- Carries the pan servo of a small pan-tilt head, and both tilt pivots. The mechanism should stay visible.
- Datum: where the axes cross. Tilt axis x, pan axis z, y across both.
- Pan servo: case 12.2 mm wide, y = −6.1 to 16.9; M2 tab screws at y = −8.5 and 19.3. A flat lead of three 1.2 mm wires leaves at the lower end and needs strain relief.
- Tilt side: a 2.3 mm cheek, its inner face at x = 9.8, y = −11 to 19. Two M2 screws at y = −7.5 and 15.5 reach 3.5 mm past that face. A horn stands 1.5 mm proud of it from y = −3.5 to 10.
- Idler side: a 7 mm shim at x = −11.5, clamped with 125 N by an M4 screw ending at x = −6.5.
- Room: 24 mm round the tilt axis.
- Loads: 0.15 N m about x; 20 N across each pivot.
- 3,000 a year.

Both tilt pivots lie on the plate's middle plane, so its thickness must take an M4 hole edgeways. Acrylic 5.5 mm thick leaves 0.7 mm each side of a 4.03 mm hole. It is clear, and the laser cuts the whole frame.

Nothing is tapped, since threads crack acrylic. The M4 screw pulls a square nut against a 2.25 mm wall, from a slot open to the servo window. The shim bears on about 21 mm², so 125 N gives 6 MPa. Two pockets, 4.15 mm wide, keep the cheek's M2 nuts from turning.

The pivot hole is reamed and the cheek screws' holes drilled in one jig, because together they set the two tilt pivots in line.

A 1.6 mm recess clears the horn. The servo's lead passes through a notch in the window, then presses into a 1.1 mm slot in the lower edge that grips its wires. The frame is 34 mm high, with its top 22 mm from the tilt axis.

CAD program (CadQuery, mm):

```python
"""Cradle plate. Plate C: the pan axis is z, the tilt axis is x at half the thickness, and +y is up."""

import cadquery as cq

WIDTH = 24  # the frame's lower edge lies half of this below the axes
CORNER_R = 2
ROOT_R = 0.5  # inside corners of the horn's recess
SPAN = 28
THICK = 5.5
THIN = 2.3
M2_HOLE = 2.2
M2_CLOSE_HOLE = 2.05  # drilled; it locates its screw
CUT_PLAY = 0.2  # between a laser-cut edge and what it takes
LEAD_IN = 0.3  # chamfer at the mouth of a seat
WINDOW = (23.2, 12.5)  # for a 9 g micro servo's case
CRADLE_H = 34
PIVOT_HOLE = 4.03  # reamed in one jig with the cheek screws' holes, so that it centres the pivot screw on the horn
LEAD_SLOT = (1.1, 4.4)  # width and depth; it grips the pan servo's lead, which stands in it on edge
LEAD_SLOT_X = -8.5  # from the pan axis
CHEEK_L = 30
CHEEK_TOP = 19  # above the tilt axis
CHEEK_SCREW_EDGE = 3.5  # from each end of the cheek to its screw
NUT_POCKET = 1.2  # depth of the pockets for the cheek nuts
NUT_POCKET_W = 4.15  # clear of an M2 nut's flats and inside its corners, so that it keeps the nut from turning
HORN_ROOM = 1.6  # depth of the recess for the tilt horn, behind the cheek
BEARING_FLANGE_T = 0.6
BEARING_FLOAT = 0.4  # between the flange and its plate: it takes up the scatter of the servo plate's thickness
SQUARE_NUT_W = 6.8
SQUARE_NUT_H = 3
SHIM = dict(bore=4.1, outside=7, thickness=0.5)  # spreads the inner ring's load over the cradle plate's edge
CASE_L = 23
CASE_W = 12.2
CASE_R = 0.6
CASE_MID = (CASE_W - CASE_L) / 2
TAB_T = 2.5
TAB_PITCH = 27.8
SPLINE_TOP = 13.1
HUB_D = 7
HORN_FLOOR = 0.6
HORN_RECESS = (4.2, 1)
ARM_T = 1.5
HORN_REACH = 10
HORN_TOP = SPLINE_TOP + HORN_FLOOR + HORN_RECESS[1]
WIRE_D = 1.2
WIRE_PITCH = 1.25
PAN_X = -1
YOKE_OUT = SPAN / 2 + THICK
TILT_SERVO_X = YOKE_OUT + TAB_T
CHEEK_X = TILT_SERVO_X - HORN_TOP + ARM_T  # inner face
CHEEK_SCREWS_AT = (CHEEK_TOP - CHEEK_L + CHEEK_SCREW_EDGE, CHEEK_TOP - CHEEK_SCREW_EDGE)  # below and above the tilt axis
CRADLE_MID = CRADLE_H / 2 - WIDTH / 2  # above the axes
BEARING_X = BEARING_FLOAT + BEARING_FLANGE_T - SPAN / 2  # face at the flange's end
CRADLE_X = BEARING_X + SHIM["thickness"]  # left edge of the cradle plate
NUT_X = PAN_X - WINDOW[1] / 2 - SQUARE_NUT_H  # where the square nut bears on the cradle plate
CHEEK_NUT_X = PAN_X + WINDOW[1] / 2 + NUT_POCKET  # where the cheek nuts do
TAB_HOLES = [CASE_MID - TAB_PITCH / 2, CASE_MID + TAB_PITCH / 2]


def rounded_block(x, y, length, width, radius):
    """Block as thick as the plate, centred on (x, y), with rounded corners."""
    return cq.Workplane("XY").center(x, y).rect(length, width).extrude(THICK).edges("|Z").fillet(radius)


def servo_window():
    """Window for a 9 g micro servo's case; the output's axis is the origin, and +x the end where the lead leaves."""
    return rounded_block(CASE_MID, 0, *WINDOW, CASE_R)


def cradle_frame():
    """A closed frame. The pan axis is the origin, and +y is up."""
    left, seat, bottom = CRADLE_X - PAN_X, CHEEK_X - PAN_X, CRADLE_MID - CRADLE_H / 2
    right = seat + THIN
    return (
        cq.Workplane("XY")
        .moveTo((left + right) / 2, CRADLE_MID)
        .rect(right - left, CRADLE_H)
        .extrude(THICK)
        .edges("|Z")
        .fillet(CORNER_R)
        .cut(servo_window().rotate((0, 0, 0), (0, 0, 1), -90))
        # notch that lets the lead pass with the case, open to the lower tab hole
        .moveTo(0, -CASE_W / 2)
        .rect(3 * WIRE_PITCH + 2 * CUT_PLAY, 2 * (WIRE_D + CUT_PLAY))
        .cutBlind(THICK)
        .moveTo(0, -CASE_W / 2)
        .slot2D(2 * (TAB_HOLES[1] - CASE_W / 2) + M2_HOLE, M2_HOLE, 90)
        .cutBlind(THICK)
        # seat of the cheek
        .moveTo(seat, CHEEK_TOP + CUT_PLAY - CRADLE_H)
        .rect(2 * THIN, CRADLE_H, centered=False)
        .cutBlind(THICK)
        .edges("|Z")
        .edges("<Y")
        .edges(">X")
        .fillet(CORNER_R / 2)
        # recess for the tilt horn
        .cut(
            rounded_block(
                seat, (HORN_REACH - HUB_D / 2) / 2, 2 * HORN_ROOM, HORN_REACH + HUB_D / 2 + 2 * LEAD_IN, ROOT_R
            )
        )
        # pockets of the cheek nuts, open to the window
        .pushPoints([(CHEEK_NUT_X - PAN_X - (NUT_POCKET + CASE_R) / 2, high) for high in CHEEK_SCREWS_AT])
        .rect(NUT_POCKET + CASE_R, NUT_POCKET_W)
        .cutBlind(THICK)
        # slot of the square nut, open to the window
        .cut(
            rounded_block(
                NUT_X - PAN_X + SQUARE_NUT_H, 0, 2 * SQUARE_NUT_H, SQUARE_NUT_W + 2 * CUT_PLAY, CUT_PLAY
            )
        )
        # slot of the lead, with a flared mouth
        .moveTo(LEAD_SLOT_X, bottom)
        .slot2D(2 * LEAD_SLOT[1], LEAD_SLOT[0], 90)
        .cutBlind(THICK)
        .moveTo(LEAD_SLOT_X, bottom)
        .polygon(4, LEAD_SLOT[0] + 2 * LEAD_IN)
        .cutBlind(THICK)
    )


plate = cradle_frame().moveTo(0, -TAB_HOLES[0]).circle(M2_HOLE / 2).cutBlind(THICK)

# the pivot screw's hole, through the wall that it clamps
pivot_hole = (
    cq.Workplane("YZ", origin=(CRADLE_X - PAN_X, 0, THICK / 2))
    .circle(PIVOT_HOLE / 2)
    .extrude(NUT_X - CRADLE_X)
)

# the cheek screws' holes
cheek_holes = (
    cq.Workplane("YZ", origin=(CHEEK_NUT_X - PAN_X, 0, THICK / 2))
    .pushPoints([(high, 0) for high in CHEEK_SCREWS_AT])
    .circle(M2_CLOSE_HOLE / 2)
    .extrude(CHEEK_X - CHEEK_NUT_X)
)

result = plate.cut(pivot_hole).cut(cheek_holes)
```
